A rover's swing arm turns on two angular-contact bearings, back to back, on a 90 mm hollow shaft. I need the part that stands between their inner rings and sets the preload.

From the inboard bearing's near face as datum, the outer rings are held apart by a rib in the aluminium housing, 29 mm wide and 108 mm in bore. The inner rings' faces run from 90 to 98 mm in diameter. The shaft is slid through by hand at assembly. An end clamp then squeezes the whole stack by 0.03 mm.

We want a light preload that doesn't drift between a cold morning and a warm hall. The housing's rib will vary a little from one to the next. Eight a year, four on each rover; grease inside, no dust.

With bearings ground as a pair for light preload, the spacer must match the rib's length once it is clamped, so it is a plain turned ring whose last facing cut is made to suit its own housing. It is the softest part of the stack and takes about half of the 0.03 mm squeeze, and a spacer that ends up short adds preload. So it is faced 0.015 mm longer than its rib. Nominal length is 29 mm.

I use 6061 aluminium because the rib is aluminium too. Both lengths then grow alike with temperature, so the spacer adds no drift of its own; a steel spacer would grow only half as much. The preload still drifts, so that need is missed: from 20 °C down to 0 °C the housing's 115 mm seats shrink 115 × 0.0000116 × 20 = 0.027 mm more than the steel outer rings in them, grip them tighter and raise the preload. The housing must change: its seats are now 0.02 mm smaller than the rings, and must be bored 0.03 to 0.06 mm larger than them at 20 °C, so that the rings still slide at 0 °C. The preload itself holds them against the rib.

The bore is 90.1 mm, free to slide on the shaft. The outside is 97 mm, which stays on the inner rings' faces and leaves 5.5 mm to the fixed rib. Even if the spacer took all of the 0.03 mm squeeze, its stress would be 70,000 × 0.03 / 29 = 72 MPa, about a quarter of yield. Edges have 0.5 mm chamfers, so no burr gets between the faces.

The part in CadQuery (millimetres):

```python
"""Pivot spacer. Between the inner rings; faced to suit the housing's rib, for a light preload."""

import cadquery as cq

BOND = 0.1
GEAR_NECK = 98
NOSE_D = 90
PIVOT_BEARING, W_PIVOT_SEATS = (90, 115, 13), (485, 527)  # 71818, back to back
bore = NOSE_D + BOND
d = GEAR_NECK - 1
long = W_PIVOT_SEATS[1] - W_PIVOT_SEATS[0] - PIVOT_BEARING[2]
edge = 0.5

result = (
    cq.Workplane("XY")
    .circle(d / 2)
    .circle(bore / 2)
    .extrude(long)
    .edges("%CIRCLE")
    .chamfer(edge)
)
```
